- Drives water through a pool cleaner: 87 litres a minute at 2,600 rpm, with 1.8 N of thrust.
- Runs in a round throat, 57.9 mm across at the blades.
- Sits on a 5 mm stainless shaft with a flat 0.5 mm deep along its last 13.5 mm and an M2.5 thread in its end.
- The motor gives 0.06 N m continuously and 0.08 N m at peak.
- Each shaft turns anticlockwise, seen from its free end, and the water must leave toward that end, away from the motor.
- Fine sand and chlorinated water pass through.
- Two in each cleaner, 60,000 a year. The same piece must serve both.

At 43 turns a second, 22 mm of pitch would move about 140 l/min through the throat without slip, so 87 l/min leaves a fair allowance for the filter's resistance. I take 56 mm across, which leaves 0.95 mm at the tips for sand to pass.

Four blades, 1.8 mm thick along the shaft and 1.6 mm square to their faces at the hub, each cover about 68 of their 90 degrees. As they don't overlap, a two-part mould opens along the shaft without slides for the blades. Glass-filled PP takes up hardly any water and keeps its pitch.

The hub is 12.6 mm across and 16 mm long, with a D-shaped bore 13 mm deep. At 0.08 N m the flat is pressed with about 80 N on half its width, 1.5 x 12 mm, or 4.4 MPa on average. A 3 mm floor closes the bore; the screw clamps it to the shaft's end, and the thrust presses it on there too.

The part in CadQuery (millimetres):

```python
"""Propeller."""

import math
import cadquery as cq

SHAFT_D = 5
SHAFT_FLAT = 0.5
PROP_D = 56
PROP_PITCH = 22
BLADES = 4
BLADE_T = 1.8
HUB_D = 12.6
HUB_L = 16
HUB_FLOOR = 3


def tan(angle):
    return math.tan(math.radians(angle))


def sin(angle):
    return math.sin(math.radians(angle))


def cos(angle):
    return math.cos(math.radians(angle))


def up(z):
    return cq.Workplane("XY", origin=(0, 0, z))


def blade_plan():
    """What one blade covers, seen along the shaft."""
    return (
        up(-30)
        .polyline([(3, -2.2), (34, -23), (34, 23), (3, 2.2)])
        .close()
        .extrude(70)
        .intersect(up(-30).circle(PROP_D / 2).extrude(70))
        .edges("|Z")
        .filter(lambda e: e.Center().x > 15 and abs(e.Center().y) > 5)
        .fillet(6)
    )


def blade(z0, thick):
    """A blade's left-handed screw face, z0 off the middle of the hub, and what lies over it."""
    grid = [
        [cq.Vector(r * cos(a), r * sin(a), HUB_L / 2 + z0 - PROP_PITCH * a / 360) for a in range(-60, 61, 15)]
        for r in (2, 12, 22, 32)
    ]
    screw = cq.Face.makeSplineApprox(grid, tol=0.01)
    solid = cq.Solid.extrudeLinear(screw, cq.Vector(0, 0, thick))
    return cq.Workplane(obj=solid).intersect(blade_plan())


r = HUB_D / 2
propeller = (
    cq.Workplane("XZ")
    .polyline([(0, 0), (r - 0.15, 0), (r, HUB_L / 2), (r - 0.15, HUB_L - 2), (r - 2, HUB_L), (0, HUB_L)])
    .close()
    .revolve(360, (0, 0), (0, 1))
)

one_blade = blade(-BLADE_T / 2, BLADE_T)
for i in range(BLADES):
    propeller = propeller.union(one_blade.rotate((0, 0, 0), (0, 0, 1), 45 + i * 360 / BLADES))

bore = (
    up(0)
    .circle(SHAFT_D / 2 + 0.06)
    .extrude(HUB_L - HUB_FLOOR)
    .cut(up(0).center(SHAFT_D / 2 - SHAFT_FLAT + 1.06, 0).rect(2, SHAFT_D).extrude(HUB_L - HUB_FLOOR))
)
tip = (SHAFT_D - 1) / 2
lead_in = cq.Workplane(obj=cq.Solid.makeCone(tip + tan(42), tip, 1))

result = propeller.cut(bore).cut(lead_in).cut(up(0).circle(2.7 / 2).extrude(HUB_L))
```
